A hand lever locks a drone's folding arm open by drawing a pin on the arm toward the frame. Datum: the joint face, x outward along the arm, y sideways from its axis.

- Lever's pivot: 8 mm pin at (-10, 37), in frame ears 32.2 mm apart.
- Pin to be drawn: 7.2 mm across at (17, 37.35), adjustable by a few tenths. Pull up to 5 kN.
- The arm's flank is at y 33 from x 28 to 104; nearer the joint, and on the frame, it is at y 28.
- Opens 50° to a firm stop. Shut by hand with about 60 N. The pull must not open it.
- It carries a sliding catch, 13 long and 11.7 wide, from x 108, with 4.5 mm of travel outward. A spring behind it is 4.6 mm across and 11 mm long. Both ride on a 3 x 32 mm pin along x at y 36.25.
- 1,600 a year, outdoors.

The 5 kN passes over the drawn pin through a bridge 5.8 mm thick and 31.8 mm wide. Its middle lies about 7 mm off the line of pull. Direct stress is 27 MPa and bending 35 N m/178 mm³ = 197 MPa, so I mill the lever from 7075-T6, which yields near 500 MPa.

The claw's face leans 2° past dead centre, so the pull turns the lever shut. A heel beside the pivot meets the frame's flank at 50° and is the opening stop.

The handle lies on the arm's flank, 6.5 mm thick, and runs to x 140. That gives the hand about 150 mm of leverage on a claw 30.6 mm from the pivot. It narrows from 31.8 to 20 mm, which saves weight and suits the fingers.

A window 17.5 mm long holds the catch and its travel; its ends are the catch's stops. A narrower slot behind takes the spring. The guide pin goes in from the tip through a 3.1 mm hole and is bonded. Drilled corners let the catch sit square.

The part in CadQuery (millimetres):

```python
"""Latch lever."""

import math
import cadquery as cq

HINGE_Y = 28
LEVER_PIN = (-10, 37)
LATCH_PIN = (17, 37)
PIN_D = 8
CAM_D = 7.2
CAM_THROW = 0.35
CLAW_HOOK = 2  # degrees that the claw passes dead centre, so that its pull shuts the lever
EYE = 8
LEVER_OPEN, LEVER_BED, LEVER_T, LEVER_TIP, LEVER_Z, LEVER_NARROW, LEVER_BACK = 50, 33, 6.5, 140, 15.9, 10, 47
WINDOW, WINDOW_Z, SPRING_END, SPRING_Z = 108, 6, 132, 3.4  # the catch's window in the lever
CATCH_L = 13
CATCH_TRAVEL = 4.5
GUIDE_X = 105
GUIDE_HOLE = 3.1


def polar(r, degrees, about=(0, 0)):
    return (about[0] + r * math.cos(math.radians(degrees)), about[1] + r * math.sin(math.radians(degrees)))


def belt(plane, circles):
    """The outline that a belt takes anticlockwise round circles (x, y, r); a negative r is an inside corner, 0 a sharp one."""
    runs = []
    for (x0, y0, r0), (x1, y1, r1) in zip(circles, [*circles[1:], circles[0]]):
        angle = math.atan2(y1 - y0, x1 - x0) - math.asin((r1 - r0) / math.hypot(x1 - x0, y1 - y0))
        right = (math.sin(angle), -math.cos(angle))
        runs.append(((x0 + right[0] * r0, y0 + right[1] * r0), (x1 + right[0] * r1, y1 + right[1] * r1)))
    outline = cq.Workplane(plane).moveTo(*runs[0][0])
    for (_, b), (c, _) in zip(runs, [*runs[1:], runs[0]]):
        outline = outline.lineTo(*b)
        if math.dist(b, c) > 1e-6:
            outline = outline.tangentArcPoint(c, relative=False)
    return outline.close()


def stop_lug(pin, wall, reach, r, swing):
    """A lug of radius r, reach from its pin, that meets the frame's flank after the swing."""
    meets = 180 + math.copysign(math.degrees(math.asin((wall - r) / reach)), swing)
    return (*polar(reach, meets - swing, pin), r)


GUIDE_Y, CATCH_STOP = LEVER_BED + LEVER_T / 2, WINDOW + CATCH_L + CATCH_TRAVEL
WINDOW_RELIEFS = [(x + way, side * (WINDOW_Z - 1)) for x, way in ((WINDOW, 1), (CATCH_STOP, -1)) for side in (1, -1)]

top, throat, nose = LEVER_BED + LEVER_T, LATCH_PIN[1] + 0.7, LEVER_BED + 1.5
root, tip = (LATCH_PIN[0] + CAM_D / 2 + (y - LATCH_PIN[1] - CAM_THROW) * math.tan(math.radians(CLAW_HOOK)) for y in (throat, nose))  # the claw's face
heel = stop_lug(LEVER_PIN, LEVER_PIN[1] - HINGE_Y, 12, 3, LEVER_OPEN)

side_view = belt("XY", [
    heel, (*LEVER_PIN, EYE), (1.6, throat, -3.5), (root - 3.5, throat, -3.5), (tip + 1.5, nose, 1.5), (LEVER_TIP - 1, LEVER_BED + 1, 1),
    (LEVER_TIP - 1, top - 1, 1), (58, top + 20, -20), (26, LEVER_BACK - 6, 6), (-6, LEVER_BACK - 6, 6),
]).extrude(LEVER_Z, both=True)

flank = [(64, LEVER_Z - 20, 20), (100, LEVER_NARROW + 20, -20), (LEVER_TIP - 4, LEVER_NARROW - 4, 4)]
plan = belt("XZ", [(-30, LEVER_Z, 0), (-30, -LEVER_Z, 0), *[(x, -z, r) for x, z, r in flank], *flank[::-1]]).extrude(-60)

window = cq.Workplane("XZ").center((WINDOW + CATCH_STOP) / 2, 0).rect(CATCH_STOP - WINDOW, 2 * WINDOW_Z).extrude(-60)
spring = (
    cq.Workplane("XZ")
    .center((WINDOW + 2 + SPRING_END) / 2, 0)
    .rect(SPRING_END - WINDOW - 2, 2 * SPRING_Z)
    .extrude(-60)
    .edges("|Y")
    .fillet(1.4)
)
reliefs = cq.Workplane("XZ").pushPoints(WINDOW_RELIEFS).circle(3 / 2).extrude(-60)
pin_hole = cq.Workplane("XY").center(*LEVER_PIN).circle(PIN_D / 2).extrude(LEVER_Z, both=True)
guide_hole = (
    cq.Workplane("YZ", origin=(LEVER_TIP, GUIDE_Y, 0))
    .circle(GUIDE_HOLE / 2)
    .extrude(-(LEVER_TIP - GUIDE_X + 1.5))
)

result = (
    side_view.intersect(plan)
    .cut(window)
    .cut(spring)
    .cut(reliefs)
    .cut(pin_hole)
    .cut(guide_hole)
)
```
